An exoskeleton's foot is held on the patient's shoe by a strap over the instep. This part anchors the strap's fixed end to the side of a plastic heel cup.

- The strap is woven webbing, 38 mm wide and 2 mm thick, with two holes for the screws.
- It lies on a flat boss, 40 mm across the strap. Along the strap, the boss reaches 8 mm past the screws toward the instep and 20 mm the other way.
- Two M4 threaded inserts in the boss stand on the strap's cross line, 10 mm either side of its middle.
- The strap is pulled tight by hand; allow 100 N.
- Grip the whole width, so that the webbing does not pull askew.
- No edge may cut the webbing or catch on the other leg.
- The boss is on the outside of the cup, and is wiped clean between patients.
- Yearly need: 120.

Two screw heads alone would hold the webbing at two points and let its edges creep. A flat bar spreads their force across the strap. I make it 40 mm long, 1 mm beyond the webbing at each edge, and 16 mm wide, so that it ends level with the boss toward the instep.

The screws stand 20 mm apart, so only 10 mm of bar overhangs each one, and 2 mm of 7075 is stiff enough to press on the strap's edges. The 4.5 mm holes clear M4 screws. These also pass through the webbing, so the 100 N does not rest on friction alone.

The shape is flat, so it is laser cut from sheet with no tool to pay for. Corners have a 3 mm radius, and tumbling rounds the cut edges where webbing and clothing rub. Anodising lets it be wiped down.

The part in build123d (millimetres):

```python
"""Instep clamp. Grips the instep strap across its whole width."""

from math import acos, atan2, cos, degrees, hypot, radians, sin
from build123d import *

ORIGIN = (0, 0)


def polar(radius, angle, centre=ORIGIN):
    return centre[0] + radius * cos(radians(angle)), centre[1] + radius * sin(radians(angle))


def box_corners(x0, x1, y0, y1, low, high=None):
    """The four corner circles of a rectangle, with radius low at y0 and high at y1."""
    high = high or low
    return [(x0 + low, y0 + low, low), (x1 - low, y0 + low, low), (x1 - high, y1 - high, high), (x0 + high, y1 - high, high)]


CLEAR = {3: 3.4, 4: 4.5, 5: 5.5, 6: 6.6}
INSTEP_SCREWS = [(0, 10), (0, -10)]
CLAMP_T = 2


def tangent(a, b):
    """The direction, from their centres, in which a taut band leaves circle a and meets circle b."""
    return degrees(atan2(b[1] - a[1], b[0] - a[0]) - acos((a[2] - b[2]) / hypot(b[0] - a[0], b[1] - a[1])))


def outline(circles, z=0):
    """The face inside a taut band led anticlockwise round circles (x, y, radius); a negative radius is a hollow."""
    normals = [tangent(a, b) for a, b in zip(circles, circles[1:] + circles[:1])]
    edges = []
    for k, (x, y, r) in enumerate(circles):
        start, end, after = normals[k - 1], normals[k], circles[(k + 1) % len(circles)]
        sweep = (end - start) % 360 if r > 0 else -((start - end) % 360)
        edges.append(Edge.make_three_point_arc(*[(*polar(r, start + sweep * f, (x, y)), z) for f in (0, 0.5, 1)]))
        edges.append(Edge.make_line((*polar(r, end, (x, y)), z), (*polar(after[2], end, after), z)))
    return Face(Wire(edges))


def slab(circles, z0, z1, mode=Mode.ADD):
    extrude(outline(circles, z0), amount=z1 - z0, dir=(0, 0, 1), mode=mode)


def boss(d, z0, z1, points=(ORIGIN,), mode=Mode.ADD):
    with Locations(*[(x, y, (z0 + z1) / 2) for x, y in points]):
        Cylinder(d / 2, abs(z1 - z0), mode=mode)


def hole(d, z0, z1, points=(ORIGIN,)):
    boss(d, z0, z1, points, Mode.SUBTRACT)


with BuildPart() as bar:
    slab(box_corners(-8, 8, -20, 20, 3), 0, CLAMP_T)
    hole(CLEAR[4], 0, CLAMP_T, INSTEP_SCREWS)

result = bar.part
```
